A moulded ABS disc, turned by a small gearmotor, feeds balls one by one. The hub passes the torque from shaft to disc. Heights are from the motor's mounting face.
- Shaft: 6 mm, with one flat 2.5 mm from its axis. The flat starts at 3.5 mm, and the shaft ends at 14 mm.
- Disc: its underside is at 6.5 mm, and the floor that rests on the hub is at 14.3 mm. The recess between them can be moulded to suit.
- One M3 screw in the shaft's end clamps disc and hub down.
- Torque: 2.5 N m at a stall, in both directions.
- Available radius above the fixed deck, whose top is at 3 mm: 13 mm, but only 9.9 mm up to a height of 5.4 mm, where the heads of the gearbox's screws stand.
- Some rain and felt dust get in.
- Quantity: 3,000 a year.

ABS can't sit on this shaft directly. At a stall, half the flat takes 2,500 N mm at a lever of about 1.1 mm, or some 2,300 N on 17 mm²: 130 MPa on average. Aluminium 6061-T6 bears that; ABS doesn't.

The hub therefore spreads the torque. On a hexagon 16 mm across flats, engaged over 7.8 mm, the same stall presses on the plastic with only about 4 MPa. Hexagon bar comes with that outside finished, so the piece is sawn, drilled and broached to the flatted shaft, with 0.02 mm of play a side.

It is 10.8 mm long. Its lower end rests on the step where the flat begins, and its top stands 0.3 mm above the shaft's end, so the screw clamps the disc onto the hub and not onto the shaft. Bare aluminium stands the damp.

CAD program (CadQuery, mm):

```python
"""Feed hub; z = 0 is its lower end, 3.5 mm above the motor's mounting face."""

import math
import cadquery as cq

PINION_GAP = 3.5
SMALL_WORM_SHAFT = (6, 14, 2.5)  # the gearmotor, a JGY-370; shaft: diameter, length, and its flat from the axis
FEED_HUB_AF, FEED_HUB_SPAN, SHAFT_PLAY = 16, (PINION_GAP, 14.3), 0.02


def flatted_bore(shaft):
    """Slips over a gearmotor's flatted shaft."""
    return (
        cq.Sketch()
        .circle(shaft[0] / 2 + SHAFT_PLAY)
        .push([(shaft[2] + SHAFT_PLAY + 1, 0)])
        .rect(2, 8, mode="s")
        .reset()
    )


height = FEED_HUB_SPAN[1] - FEED_HUB_SPAN[0]
bore = cq.Workplane("XY").placeSketch(flatted_bore(SMALL_WORM_SHAFT)).extrude(height)
hub = cq.Workplane("XY").polygon(6, FEED_HUB_AF / math.cos(math.pi / 6)).extrude(height).cut(bore)

result = hub
```
